The fixed bearing of a servo motor sits in an aluminium end shield that reaches about 100 °C. A separate seat is wanted between the two, so that the bearing's outer ring stays held both hot and cold.

Distances run from the shield's shoulder toward the open end.

- Shield: bore 78, 23 deep from the shoulder.
- Bearing 6207: outside 72, from 0 to 17, standing against the shoulder.
- Shim 0.5 thick, from 17 to 17.5.
- Circlip DIN 472 for 72, 2.5 thick, from 17.5 to 20; its groove is 75 across and 2.65 wide.
- Loads: 1,760 N radial. A 265 N spring pushes the bearing toward the shoulder, so the circlip only takes thrust the other way.
- 3,000 a year.

Steel grows at the same rate as the bearing ring, so a C45 sleeve does not outgrow it at 100 °C as bare aluminium would. It is turned from tube and ground.

The outside is 78.09, or 0.09 mm tight in the shield. That grip lasts to an estimated 135 °C. The fitted bore is 71.98, a light press on the bearing. Pressing the sleeve in narrows its bore by about 0.03 mm, and by more beside the shoulder. So the sleeve goes in with 0.2 mm left in the bore, which is then finished to size in the shield.

The press on the bearing does not last to 100 °C by itself. By then the shield has outgrown the sleeve by 78 × 0.00001 × 80 = 0.062 mm, and squeezes it less. The shield's wall round the sleeve is only 5 mm of aluminium, so about a third of this reaches the bore. It opens by 0.02 mm, which is the whole press. The bearing therefore goes in over a retaining compound for 180 °C, which holds the ring when the press is gone. About 15 mm of the ring's width bears on the sleeve, or 72 × π × 15 = 3,390 mm². Even at 1 N/mm², a small part of such a compound's strength, that holds 3,390 N against creep, nearly twice the radial load. The compound is spread thinly on the sleeve's bore, so that none is pushed into the bearing.

The wall is about 3 mm and still 1.5 mm behind the circlip groove. The groove runs from 17.35 to 20 mm. Its far flank lines up with the circlip's outer face, so a chosen shim can take out all play. Another 3 mm of sleeve beyond the groove backs the circlip. A chamfer outside the seating end starts the sleeve into the shield, and one inside the mouth guides the bearing.

The part in build123d (millimetres):

```python
"""Rear liner, z from the shield's shoulder to the open end. The bore is drawn as fitted, the outside as made.

Names ending in _Z, and REAR_BEARING_END, count from the motor's mounting face toward the rear.
"""

from build123d import *

LEAD = 0.5  # chamfer of seats and spigots
REAR_BEARING, REAR_BEARING_Z = (35, 72, 17, 11, 9), 134  # 6207
REAR_BEARING_END = REAR_BEARING_Z + REAR_BEARING[2]
REAR_GRIP = 0.02  # gone by 100 C, so the bearing goes in over retaining compound for 180 C
LINER_WALL, LINER_GRIP = 3, 0.09  # the bearing's outer ring sits in a steel liner that grows as it does; the liner stays tight in the shield up to about 135 C
BORE_CLIP_GROOVE, BORE_CLIP_T, BORE_CLIP_SLOT = 75, 2.5, 2.65  # DIN 472 72
SHIM_T = 0.5
BORE_CLIP_Z = REAR_BEARING_Z - SHIM_T - BORE_CLIP_T
REAR_HUB_Z = 128


def nearest(sketch, point):
    return sketch.vertices().sort_by_distance((*point, 0))[0]


def figure(points, plane=Plane.XY):
    """A closed figure through (u, v) or (u, v, corner radius)."""
    with BuildSketch(plane) as flat:
        with BuildLine():
            Polyline(*[p[:2] for p in points], close=True)
        make_face()
        for p in points:
            if len(p) > 2:
                fillet(nearest(flat, p[:2]), p[2])
    return flat.sketch


def section(*points):
    """Half a section (radius, z), to be revolved about z."""
    return figure(points, Plane.XZ)


def tube(inside, outside, start, end):
    return section((inside / 2, start), (outside / 2, start), (outside / 2, end), (inside / 2, end))


REAR_LINER = (REAR_BEARING[1] - REAR_GRIP, REAR_BEARING[1] + 2 * LINER_WALL + LINER_GRIP, REAR_BEARING_END - REAR_HUB_Z)
LINER_GROOVE = (REAR_BEARING_END - BORE_CLIP_Z - BORE_CLIP_SLOT, REAR_BEARING_END - BORE_CLIP_Z)


def liner_section(size):
    """From the end that seats in the shield: a lead-in outside there, and one for the bearing at the mouth."""
    inside, outside, length = size[0] / 2, size[1] / 2, size[2]
    return section((inside, 0), (outside - LEAD, 0), (outside, 2 * LEAD), (outside, length), (inside + LEAD, length), (inside, length - 2 * LEAD))


with BuildPart() as liner:
    revolve(liner_section(REAR_LINER), Axis.Z)
    revolve(tube(REAR_BEARING[1] - 1, BORE_CLIP_GROOVE, *LINER_GROOVE), Axis.Z, mode=Mode.SUBTRACT)

result = liner.part
```
